Pontoons on our dredge hang from square arms that slide into the deck frame. I need the plates that join arm and pontoon saddle, two per arm, one on each side of it: 160 a year. Datum is the pontoon's axis, x outboard, y up. The saddle is a curved strip with an outer radius of 205 mm, from 100 to 160 degrees. The arm is an 80 mm box with 12 mm corners; it lies from y = 205 to 285 and ends at x = -140. The sleeve it slides in is 90 mm square outside with a 3 mm wall, and ends at x = -210, which is also the hull's side below y = 200. Pushed fully in, the arm must stop there without any other part. A submerged pontoon lifts with 1.35 kN per arm. Always wet.

One flat profile does three jobs: it holds the saddle, grips the arm and acts as the stop. It is laser cut from 8 mm S355, welded on and galvanised with the arm.

The inner edge stands upright at x = -210. Lying against the arm's side, the plate spans 40 to 48 mm from its centre, so it catches the sleeve's wall, which lies at 42 to 45.

On the arm it covers about 70 x 66 mm. Its top edge is 14 mm below the arm's top, because the arm's side is flat only up to 12 mm from there. From 8 mm before the arm's tip the outline slopes down to the saddle. Each plate carries 0.67 kN about 180 mm out: 121 N m on 8 x 66 mm is 21 MPa.

The lower edge follows the saddle from 105 to 155 degrees, 5 degrees short at each end for the weld. Below the stop the outline slants away from the hull.

The part in CadQuery (millimetres):

```python
"""Saddle web. Drawn about the pontoon's axis; its inner edge is the arm's stop."""

import math
import cadquery as cq


def sin(degrees):
    return math.sin(math.radians(degrees))


def cos(degrees):
    return math.cos(math.radians(degrees))


def polar(radius, degrees):
    return radius * cos(degrees), radius * sin(degrees)


CROSS_BOX = (90, 90, 8, 12)
ARM_BOX = (80, 80, 6, 12)
DECK = 2230
HULL_HALF = 860
PONTOON_D = 400
PONTOON_X = 1070
PONTOON_Z = 2030
ARM_TIP = 930
SHOE_T = 5
SHOE_ARC = (100, 160)
WEB_T = 8
BEAM_Z = DECK + CROSS_BOX[1] / 2

stop, top = HULL_HALF - PONTOON_X, BEAM_Z + ARM_BOX[1] / 2 - 14 - PONTOON_Z
radius, (high, low) = PONTOON_D / 2 + SHOE_T, SHOE_ARC
web = (
    cq.Workplane("XY")
    .moveTo(*polar(radius, low - 5))
    .lineTo(stop, DECK - PONTOON_Z)
    .lineTo(stop, top)
    .lineTo(ARM_TIP - PONTOON_X - 8, top)
    .lineTo(*polar(radius + 12, high + 5))
    .lineTo(*polar(radius, high + 5))
    .threePointArc(polar(radius, (high + low) / 2), polar(radius, low - 5))
    .close()
    .extrude(WEB_T)
)

result = web
```
